- Holds a radio beacon upright in the nose of an underwater vehicle.
- Datum: the beacon's axis, and the hull's axis as height 0.
- Beacon: 58 across, 1.6 kg, from height -125 to 172.
- Bulkhead: plastic, 15 thick, its forward face 104 behind the beacon's axis. Two 5.5 holes lie straight behind the beacon at heights -37 and -13, for 4.8 x 38 tapping screws from behind.
- Two steel bands, 12 wide and 1 thick, go round beacon and cradle together.
- Foam 70 thick lies on the bulkhead's forward face; its slot for the cradle is 66 wide, from height -81 to 31. The foam ahead of that has a slot as wide for the beacon, open above and below, which ends 42 ahead of the beacon's axis.
- The beacon must come out without loosening the screws.
- Flooded with sea water.
- Number a year: two.

The beacon stands well clear of its bulkhead, so the cradle is mostly a distance block. HDPE suits it: it holds tapping screws, can't corrode against the beacon and mills easily from thick plate in two set-ups.

The block is 50 wide and 90 tall, from height -70 to 20, inside the foam's slot. It reaches 86 forward. A seat of radius 29 wraps about 103 degrees of the beacon, so it can't slide sideways, yet it comes straight out once the bands are off.

The bands pass behind the block in grooves 1.5 deep and 14 wide, so the base still lies flat on the bulkhead. They sit at heights -55 and 5, with both screws between them. The screws bite 23 into pilots 26 deep.

The beacon's weight gives 16 x 0.104 = 1.7 N m at the bulkhead. The block would tip about its lower edge, 57 below the upper screw, so even alone that screw pulls only about 30 N.

CAD program (CadQuery, mm):

```python
"""Beacon cradle."""

import cadquery as cq

BULKHEAD_T = 15
NOSE_BULKHEAD_X = 700
STRAP_W = 12
STRAP_GROOVE = 1.5
BEACON_X = 819
BEACON_R = 29
PILOT = {3.5: 2.6, 4.8: 3.6}

axis = BEACON_X - NOSE_BULKHEAD_X - BULKHEAD_T
height, width = 86, 50
start, end = -70, 20
straps = (-55, 5)
screws = [(0, -37), (0, -13)]

back = cq.Workplane("XZ", origin=(0, -axis, 0))

block = (
    back.center(0, (start + end) / 2)
    .rect(width, end - start)
    .extrude(-height)
    .edges("|Y")
    .fillet(8)
)

beacon = cq.Workplane("XY", origin=(0, 0, start)).circle(BEACON_R).extrude(end - start)

strap_grooves = (
    cq.Workplane("XZ", origin=(0, -axis, 0))
    .pushPoints([(0, z) for z in straps])
    .rect(width, STRAP_W + 2)
    .extrude(STRAP_GROOVE, both=True)
)

# Screws bite from behind into the base of the cradle.
cradle_bores = (
    cq.Workplane("XZ", origin=(0, -axis, 0))
    .pushPoints(screws)
    .circle(PILOT[4.8] / 2)
    .extrude(-26)
)

result = block.cut(beacon).cut(strap_grooves).cut(cradle_bores)
```
